Four stringers of 41 mm strut meet at right angles on top of a raised floor post, and this part is their seat. It must keep each in line sideways and take its M10 bolt, 45 mm from the centre; the stringers' ends begin at 25 mm. Underneath, a 60 mm disc with a 3 mm weld round it supports the centre. All of a 4 kN floor load may come down at one bolt. To free the post from a finished floor, the head can be lowered by 5 mm before it is drawn out sideways. The air is sometimes damp and must stay free of metal whiskers. The shop makes 3,000 a year and has presses.

Raised lands in the four corners leave a cross-shaped seat that guides the stringers without extra pieces. They are 3.5 mm high, so lowering the head by 5 mm clears them. The seat is 44 mm between the feet of its steps; after the radii, 41.7 mm is flat, just enough for the strut.

I use 4 mm S355MC. The load acts 12 mm outside the support's weld, and I estimate 340 MPa at the weld's toe against 355. That margin is thin and must be tested.

At this volume one press tool pays: it raises the lands in a cropped blank, pierces the holes and trims the outline. The steps slope at 50 degrees with 2.5 mm inside radii, and the thickness stays 4 mm through them. Piercing after forming keeps the 11 mm holes true. The plate is 120 mm across, which leaves 9.5 mm of steel outside each hole. Hot-dip zinc protects it without whiskers.

The part in CadQuery (millimetres):

```python
"""Head plate."""

from math import radians, tan
import cadquery as cq

M10_CLEAR = 11  # ISO 273, for the stringers' bolts
HEAD_W, HEAD_T, HEAD_CORNER, HEAD_R = 120, 4, 30, 3
SEAT_W, LAND_H, LAND_R = 44, 3.5, 6
STEP_ANGLE, STEP_R = 50, 2.5
HEAD_PCD = 90


def head_form(level):
    """A block whose top is the head's underside (level 0) or its upper side (level HEAD_T)."""
    inset = (HEAD_T - level) * tan(radians(STEP_ANGLE / 2))
    land = HEAD_W / 2
    form = (
        cq.Workplane("XY", origin=(0, 0, level))
        .rect(2 * HEAD_W, 2 * HEAD_W)
        .extrude(-land)
        .rarray(SEAT_W + land, SEAT_W + land, 2, 2)
        .rect(land - 2 * LAND_R, land - 2 * LAND_R)
        .offset2D(LAND_R - inset)
        .extrude(LAND_H, taper=90 - STEP_ANGLE)
    )
    form = form.faces(">Z").edges().fillet(STEP_R + level)
    # the feet of the lands, without the outer edges of the block
    feet = cq.selectors.BoxSelector(
        (-0.9 * HEAD_W, -0.9 * HEAD_W, level - 0.1),
        (0.9 * HEAD_W, 0.9 * HEAD_W, level + 0.1),
    )
    return form.edges(feet).fillet(STEP_R + HEAD_T - level)


upper, lower = head_form(HEAD_T), head_form(0)
head = (
    cq.Workplane("XY")
    .rect(HEAD_W, HEAD_W)
    .extrude(HEAD_T + LAND_H)
    .edges("|Z")
    .chamfer(HEAD_CORNER)
    .edges("|Z")
    .fillet(HEAD_R)
)
holes = (
    cq.Workplane("XY")
    .polarArray(HEAD_PCD / 2, 0, 360, 4)
    .circle(M10_CLEAR / 2)
    .extrude(HEAD_T + LAND_H)
)

result = head.cut(holes).intersect(upper).cut(lower)
```
